- Side and rear wall of a rotary mower deck: it contains stones and leads clippings to the rear.
- Datum: the blade's axis; heights from the underside of the flat deck plate that closes the top.
- The blade sweeps 533 mm, with its edge 88 mm below the plate and its tip at up to 84 m/s.
- Grass enters at the front, over the full width. Hinged flaps there hang on an 8 mm rod across the deck, 370 mm ahead and 19 mm down.
- Clippings leave at the rear, into a hood 214 mm wide inside.
- The mower's frame walls stand 292 mm to each side, and the deck rises and falls between them.
- Wet grass and grit. 400 a year.

The wall has to follow the blade circle closely, yet stay open in front. A single strip of 3 mm S235, laser cut and given four 45 degree bends, does this without a rolled curve. It is welded under the deck plate.

The outside is 566 mm wide, which leaves 9 mm to each frame wall. Inside, the blade's tip clears the sides by 14 mm and the corners and rear by 15 to 16 mm.

The strip is 92 mm high, so it ends 4 mm below the cutting edge and a stone cannot leave sideways level with the blade.

The rear wall has an outlet 200 mm wide and 66 mm high, open at the bottom, with rounded corners. It is narrower than the hood, so no edge of the hood stands in the stream. The front ends carry 8.4 mm holes for the flap rod.

The model, in FreeCAD:

```python
"""Deck skirt. x forward, y to the left, z up; the blade's axis is at x = 24, y = 0, and the underside of the deck plate at z = 200."""

import math

import FreeCAD as App
import Part
from FreeCAD import Vector

DECK_T, DECK_TOP, DECK_Y, DECK_FRONT, SKIRT_BOTTOM = 3, 203, 283, 405, 108
DECK_REAR, DECK_CORNER, OUTLET_W, OUTLET_H = -261, 166, 200, 66
DECK_UNDER = DECK_TOP - DECK_T
FLAP_ROD = (394, 181)


def outline(*corners):
    """A polygon; a corner (x, y, r) is rounded."""
    points = [Vector(c[0], c[1], 0) for c in corners]
    arcs, ends = [], []
    for i, corner in enumerate(corners):
        point = points[i]
        if len(corner) == 2:
            arcs.append(None)
            ends.append((point, point))
            continue
        radius = corner[2]
        a = (points[i - 1] - point).normalize()
        b = (points[(i + 1) % len(points)] - point).normalize()
        half = a.getAngle(b) / 2
        start = point + a * (radius / math.tan(half))
        end = point + b * (radius / math.tan(half))
        middle = point + (a + b).normalize() * (radius / math.sin(half) - radius)
        arcs.append(Part.Arc(start, middle, end).toShape())
        ends.append((start, end))
    edges = []
    for i, arc in enumerate(arcs):
        if arc:
            edges.append(arc)
        edges.append(Part.LineSegment(ends[i][1], ends[(i + 1) % len(ends)][0]).toShape())
    return Part.Face(Part.Wire(edges))


def folded(points, thickness, radius=None):
    """The section of a folded sheet: points lie on one face, the metal is to their left, radius is the inside one."""
    radius = radius or thickness
    ways = [Vector(b[0] - a[0], b[1] - a[1], 0).normalize() for a, b in zip(points, points[1:])]
    near, far = [], []
    for point, a, b in zip(points, [ways[0], *ways], [*ways, ways[-1]]):
        across = Vector(*point, 0) + Vector(-a.y - b.y, a.x + b.x, 0) * (thickness / (1 + a.dot(b)))
        turn = a.cross(b).z
        radii = ((), ()) if abs(turn) < 1e-9 else ((radius + thickness,), (radius,))[::1 if turn > 0 else -1]
        near.append((*point, *radii[0]))
        far.append((across.x, across.y, *radii[1]))
    return outline(*near, *far[::-1])


DECK_SHAPE = [(DECK_FRONT, DECK_Y), (DECK_REAR + DECK_CORNER, DECK_Y), (DECK_REAR, DECK_Y - DECK_CORNER),
              (DECK_REAR, DECK_CORNER - DECK_Y), (DECK_REAR + DECK_CORNER, -DECK_Y), (DECK_FRONT, -DECK_Y)]

section = folded(DECK_SHAPE, DECK_T).translated(Vector(0, 0, SKIRT_BOTTOM))
skirt = section.extrude(Vector(0, 0, DECK_UNDER - SKIRT_BOTTOM))

rod_hole = Part.makeCylinder(8.4 / 2, 2 * DECK_Y, Vector(FLAP_ROD[0], -DECK_Y, FLAP_ROD[1]), Vector(0, 1, 0))
skirt = skirt.cut(rod_hole)

# the clippings go on into the hood
outlet = Part.makeBox(DECK_T, OUTLET_W, 2 * OUTLET_H, Vector(DECK_REAR, -OUTLET_W / 2, SKIRT_BOTTOM - OUTLET_H))
outlet = outlet.makeFillet(12, [e for e in outlet.Edges if e.BoundBox.XLength > DECK_T / 2])
skirt = skirt.cut(outlet)

result = skirt
Part.show(result)
```
